- Finger piece of a snap-action power switch. It swings 10° either way and houses the spring and plunger that tip the contact.
- Datum: pivot axis; heights along the rocker's centre line.
- Housing: opening 16.9 x 11.3 mm; pivot holes 1.3 mm, 12.2 mm across their ends. A ledge 3.4 mm below the pivot stops the rocker. Beneath it the room is 8 mm wide.
- Contact blade: a cradle pivoting 11.4 mm below, with side walls 6.4 mm apart that start 8.4 mm down. If it sticks, the rocker must push it over.
- Plunger: 2.4 mm thick, 4.2 mm long. Its tip is 11.2 mm from the pivot at rest and 10.8 mm at mid-swing.
- Spring: 2.4 mm outside, 8 mm free, 1.97 N/mm; it should give 3.9 N at rest.
- A finger presses with about 3 N, 6.9 mm from the pivot.
- 400 a year.

One PA6 moulding forms the face, pivot pins and a stem that guides the plunger. PA6 is tough enough for the thin pins to snap into the housing, whose opening is 0.4 mm tighter at each side than the pins.

The body is 16 x 11 mm, with a face that dips 1.4 mm in the middle so that a finger finds the raised end. Its lower edges land on the housing's ledge at 10°.

A 2.5 mm bore runs up the stem and ends 1 mm below the pivot. At rest this leaves the spring 11.2 - 4.2 - 1 = 6.0 mm, so it gives (8 - 6.0) x 1.97 = 3.9 N.

The stem ends 10 mm below the pivot. There it still guides about 3 mm of the plunger and reaches 1.6 mm into the cradle. It tapers to 3.6 mm, so it normally stays clear of the cradle's walls and touches them only if the contact sticks.

CAD program (FreeCAD, mm):

```python
"""Rocker."""

import FreeCAD as App
import Part
from FreeCAD import Vector

Y = Vector(0, 1, 0)
Z = Vector(0, 0, 1)
ROCKER_HEEL = (8, -2)
STEM_ROOT = 5.3
STEM_HALF = 1.8
STEM_L = 10
CLICK_SEAT = 1
PLUNGER_R = 1.2


def prism(corners, start, end):
    points = [Vector(x, start, z) for x, z in corners]
    outline = Part.makePolygon(points + points[:1])
    return Part.Face(outline).extrude(Y * (end - start))


x, z = ROCKER_HEEL
body = prism([(0, 1.3), (7.8, 2.7), (x, z), (-x, z), (-7.8, 2.7)], -5.5, 5.5)
pin = Part.makeCylinder(1.2 / 2, 12.1, Vector(0, -6.05, 0), Y)
stem = prism([(STEM_ROOT, z), (STEM_HALF, -STEM_L), (-STEM_HALF, -STEM_L), (-STEM_ROOT, z)], -STEM_HALF, STEM_HALF)  # the stem guides the plunger
bore = Part.makeCylinder((2 * PLUNGER_R + 0.1) / 2, STEM_L, Vector(0, 0, -CLICK_SEAT), -Z)

result = body.multiFuse([pin, stem]).cut(bore).removeSplitter()
Part.show(result)
```
